Middle wall of a two-port module housing on a server card.

- Datum: x from the mouth, z from the board's top at x 43. The housing leans 1.5 degrees about that point, mouth up.
- Width: two 14.0 mm openings must fit between side walls 28.25 mm apart.
- Roof: z 9.45 to 9.7. Slots 0.35 wide: 3.6 long at x 14.8, 30.1, 45.4; 4.1 long at x 8.4, 22.5, 37.8.
- Floor: z 0.25 to 0.5, ending at x 35. Slots: 4.1 x 0.35 at x 7.5; 2.0 x 0.5 at x 11.9, 19.1, 33.3.
- Rear wall: inner face x 50.3.
- Board: 1.57 mm thick, with plated 1.05 mm holes at x 11.9, 19.1, 33.3, 40.5.
- It must tie roof and floor together while a module is pulled with 90 N, and help to ground the housing.
- Indoor air, 0 to 55 °C; 4,000 a year.

The two openings leave 28.25 - 28.0 = 0.25 mm for this wall, which sets the strip. Nickel silver suits it because it needs no plating to stay a good earth contact. A die stamps it flat.

Three long tabs fill roof slots and locate the wall. Three pairs of short tabs pass through the roof, and one pair through the floor near the mouth. After assembly the two tabs of each pair are folded opposite ways, so the wall can't drop out of its slots or let roof and floor part.

Four press-fit tails, 1.25 mm wide over an eye, go into the board. They get longer towards the mouth: at x 11.9 the board lies 31.1 x tan 1.5° = 0.81 mm lower than at x 43. Behind x 35.3 the wall steps down to z 0.25, past the end of the floor.

I estimate that it begins to yield at about 41 N of module pull, so the 90 N case needs a test.

The model, in FreeCAD:

```python
"""Cage divider."""

from math import radians, sqrt, tan

import FreeCAD as App
import Part
from FreeCAD import Vector

CAGE_TILT = 1.5  # mouth up, as on cages for plug-in cards, so that the latch has room in the chassis window
STRIP = 0.25
PORT_H = 8.95
CAGE_L = 50.3
STANDOFF = 0.25
FLOOR_TOP = STANDOFF + STRIP
CEILING = FLOOR_TOP + PORT_H
WALL_L = CAGE_L - 0.3
DIVIDER_TAILS = (11.9, 19.1, 33.3, 40.5)
TAIL_L = 3.05
TAIL_W = 1.25
SHOULDER = 1.6
EYE_L, EYE_W, EYE_Z = 1.6, 0.45, -0.9
KEY_TABS, KEY_TAB_L = (14.8, 30.1, 45.4), 3.5
FOLD_TABS, FOLD_TAB_W, FOLD_TAB_GAP, FOLD_TAB_L, FOLD_R = (8.4, 22.5, 37.8), 1.8, 0.4, 1.4, 0.1
FLOOR_TAB = 7.5  # two more of the divider's tabs are folded under the floor, near the mouth
FLOOR_L = 35
SOCKET_X = 38.4
SOCKET = (9.2, 11.2, 5.4)
SOCKET_PEG_X = SOCKET_X + SOCKET[0] / 2


def plate(outline):
    """A flat piece of thickness STRIP, centred on y = 0, from its outline in x and z."""
    points = [Vector(x, -STRIP / 2, z) for x, z in outline]
    return Part.Face(Part.makePolygon(points + points[:1])).extrude(Vector(0, STRIP, 0))


def bent(x, way, z, out):
    """A folded tab of thickness STRIP, with inside bend radius FOLD_R."""
    h = STRIP / 2
    bend_y = way * (h + FOLD_R)
    bend_z = z + out * (STRIP - FOLD_R)

    def at(y, z):
        return Vector(x - FOLD_TAB_W / 2, y, z)

    def mid_bend(r):
        return at(bend_y - way * r * sqrt(0.5), bend_z + out * r * sqrt(0.5))

    outer_root = at(-way * h, z)
    outer_start = at(-way * h, bend_z)
    outer_end = at(bend_y, z + out * 2 * STRIP)
    outer_tip = at(way * FOLD_TAB_L, z + out * 2 * STRIP)
    inner_tip = at(way * FOLD_TAB_L, z + out * STRIP)
    inner_end = at(bend_y, z + out * STRIP)
    inner_start = at(way * h, bend_z)
    inner_root = at(way * h, z)
    wire = Part.Wire([
        Part.LineSegment(outer_root, outer_start).toShape(),
        Part.Arc(outer_start, mid_bend(FOLD_R + STRIP), outer_end).toShape(),
        Part.LineSegment(outer_end, outer_tip).toShape(),
        Part.LineSegment(outer_tip, inner_tip).toShape(),
        Part.LineSegment(inner_tip, inner_end).toShape(),
        Part.Arc(inner_end, mid_bend(FOLD_R), inner_start).toShape(),
        Part.LineSegment(inner_start, inner_root).toShape(),
        Part.LineSegment(inner_root, outer_root).toShape(),
    ])
    return Part.Face(wire).extrude(Vector(FOLD_TAB_W, 0, 0))


def seat(x):
    """Height of the board's top under a cage's wall."""
    return (x - SOCKET_PEG_X) * tan(radians(CAGE_TILT))


def tail(x):
    """Outline of a press-fit tail with its shoulder, at x behind the mouth."""
    low = [(SHOULDER / 2, 0), (0.4, 0), (TAIL_W / 2, EYE_Z + 0.4), (TAIL_W / 2, EYE_Z - 0.4), (0.25, -TAIL_L)]
    half = [(SHOULDER / 2, 1)] + [(u, z + seat(x)) for u, z in low]
    return [(x - u, z) for u, z in half] + [(x + u, z) for u, z in half[::-1]]


def eye(x):
    """The slot through a press-fit tail, as a solid to cut."""
    r = EYE_W / 2
    s = EYE_L / 2 - r

    def at(u, w):
        return Vector(x + u, -STRIP, EYE_Z + seat(x) + w)

    wire = Part.Wire([
        Part.LineSegment(at(r, -s), at(r, s)).toShape(),
        Part.Arc(at(r, s), at(0, s + r), at(-r, s)).toShape(),
        Part.LineSegment(at(-r, s), at(-r, -s)).toShape(),
        Part.Arc(at(-r, -s), at(0, -s - r), at(r, -s)).toShape(),
    ])
    return Part.Face(wire).extrude(Vector(0, 2 * STRIP, 0))


def divider_outline():
    return [(0, FLOOR_TOP), (FLOOR_L + 0.3, FLOOR_TOP), (FLOOR_L + 0.3, STANDOFF), (WALL_L, STANDOFF), (WALL_L, CEILING), (0, CEILING)]


def fold_tabs():
    """The divider's tabs that are folded over roof and floor: x of the middle, the way they fall, z of the root, up or down."""
    return [(x - way * (FOLD_TAB_W + FOLD_TAB_GAP) / 2, way, z, out)
            for xs, z, out in ((FOLD_TABS, CEILING, 1), ([FLOOR_TAB], FLOOR_TOP, -1)) for x in xs for way in (1, -1)]


divider = plate(divider_outline())
divider = divider.multiFuse([plate(tail(x)) for x in DIVIDER_TAILS])
for x in DIVIDER_TAILS:
    divider = divider.cut(eye(x))
key_tabs = [
    Part.makeBox(KEY_TAB_L, STRIP, 2 * STRIP, Vector(x - KEY_TAB_L / 2, -STRIP / 2, CEILING - STRIP))
    for x in KEY_TABS
]
divider = divider.multiFuse(key_tabs + [bent(x, way, z, out) for x, way, z, out in fold_tabs()])

result = divider.removeSplitter()
Part.show(result)
```
